The removable deck of a 20 t transfer cart rests on its chassis through two cross beams. Design the beam.

- Datum: the beam's middle.
- It lies on two pads, each 490 mm long, centred at ±755 mm.
- Lengthwise ribs 120 mm high meet it at 0, ±400 and ±800 mm. With the worst load, the one at 0 brings 43 kN and those at ±400 bring 32 kN each.
- A 12 mm deck plate is welded over it, and rims close its ends 2,440 mm apart.
- Under one of the two beams, two 24 mm pins stand up from the pads at ±755 mm and must locate the deck in spite of welding shrinkage.
- M12 bolts come up from below at ±560 and ±950 mm. Nobody can reach a nut from above.
- 120 a year; the two beams of a deck should be alike.

With the supports taken at the pads' middles, the bending at mid-length is 53.5 × 0.755 − 32 × 0.4 = 27.6 kN m. A square hollow section of 120 × 120 × 12 mm has a modulus of 150,000 mm³, so it sees 184 MPa by itself, and less once the deck plate helps. It also matches the ribs' height. It is S235, sawn to 2,440 mm.

Only the lower wall is worked. One pin enters a 25 mm hole. The other enters a slot 37 mm long that runs along the beam and leaves the pin 6.5 mm each way, so shrinkage does no harm while the deck stays square.

The bolts screw straight into the 12 mm wall, one diameter of thread, and need no nuts. These four threads are made after the deck is welded, so that they match the pads. All the openings lie 560 mm or more from the middle, away from the greatest bending.

The model, in build123d:

```python
"""Deck beam. Its -y wall lies on the pads."""

from build123d import *

WIDTH = 2500
GAUGE, SIDE_PLAY = 1435, 11  # standard gauge, between the heads of 24 kg/m rails
WHEEL_W = 130
FLANGE_T = 22
WHEEL_Y = (GAUGE - SIDE_PLAY) / 2 - FLANGE_T + WHEEL_W / 2
CORNERS = [(1, -1), (1, 1), (-1, -1), (-1, 1)]  # near and far driven wheel, near and far idle wheel
SIDES = (-1, 1)
RIM_T = 20
RIM_IN = 10
DECK_H = 120
RIM_Y = WIDTH / 2 - RIM_IN
BOX_WALL, BOX_R = 12, 24  # the deck's frame is of square hollow section
PAD_X = 1000
PAD_BOLT = 195
PIN_HOLE = 25
PIN_SLOT = 37
PAD_BOLTS = [(sx * PAD_X, sy * WHEEL_Y + s * PAD_BOLT) for sx, sy in CORNERS for s in SIDES]
BEAM_L = 2 * (RIM_Y - RIM_T)
BEAM_PINS, BEAM_THREADS = [s * WHEEL_Y for s in SIDES], [y for x, y in PAD_BOLTS if x > 0]


def hollow_section(length):
    """Along z about its middle."""
    with BuildPart() as tube:
        with BuildSketch():
            RectangleRounded(DECK_H, DECK_H, BOX_R)
            RectangleRounded(DECK_H - 2 * BOX_WALL, DECK_H - 2 * BOX_WALL, BOX_R - BOX_WALL, mode=Mode.SUBTRACT)
        extrude(amount=length / 2, both=True)
    return tube.part


with BuildPart() as beam:
    add(hollow_section(BEAM_L))
    with BuildSketch(Plane.XZ.offset(DECK_H / 2)):
        with Locations((0, BEAM_PINS[0])):
            Circle(PIN_HOLE / 2)
        with Locations((0, BEAM_PINS[1])):
            SlotOverall(PIN_SLOT, PIN_HOLE, rotation=90)
        with Locations(*[(0, z) for z in BEAM_THREADS]):
            Circle(12 / 2)
    extrude(amount=-BOX_WALL, mode=Mode.SUBTRACT)

result = beam.part
```
